A 6 kg quadcopter lands on four feet, one under each arm.

- The arm is 18 mm wide. Its underside is hollowed, leaving side walls under 2.5 mm thick and diagonal ribs 1.2 mm thick, 14 mm apart along the arm. The foot has to hold on to these edges.
- Free length along the arm is about 60 mm, between the motor's screws and a bolted brace.
- Screw heads elsewhere on the frame hang 4.65 mm below the arms' undersides. They must not touch the floor, even when the foot is squashed to half its height.
- A hard landing at three times the weight puts 45 N on each foot.
- Surfaces are grass, gravel and concrete, often damp.
- Pilots replace worn feet by hand.
- 8,000 a year.

Half the height must still exceed 4.65 mm. A 12 mm pad leaves 6 mm, so the screw heads keep 1.35 mm.

Foam cushions the landing and weighs next to nothing. The plan is 38 x 18 mm, as wide as the arm, so that the pad reaches both side walls. Its length spans more than two ribs. Even so, only about a third of its face finds metal to stick to, which is the weak point of this foot. At 45 N the pressure on the floor side is 45 / 670 ≈ 0.07 MPa, so a firm grade is needed.

The pads are die-cut from a strip of self-adhesive foam: one stroke gives a finished foot, and a pilot can peel off a worn one and press on the next. The corners have a 4 mm radius, so that grass and handling don't start to lift them.

CAD program (FreeCAD, mm):

```python
"""Landing pad."""

import FreeCAD as App
import Part
from FreeCAD import Vector

FOOT_T = 12  # firm EVA foam of the landing pads
ARM_W = 18
FOOT_L = 38
FOOT_W = ARM_W
FOOT_R = 4

pad = Part.makeBox(FOOT_L, FOOT_W, FOOT_T, Vector(-FOOT_L / 2, -FOOT_W / 2, 0))
corners = [e for e in pad.Edges if e.BoundBox.ZLength > FOOT_T / 2]
pad = pad.makeFillet(FOOT_R, corners)

result = pad
Part.show(result)
```
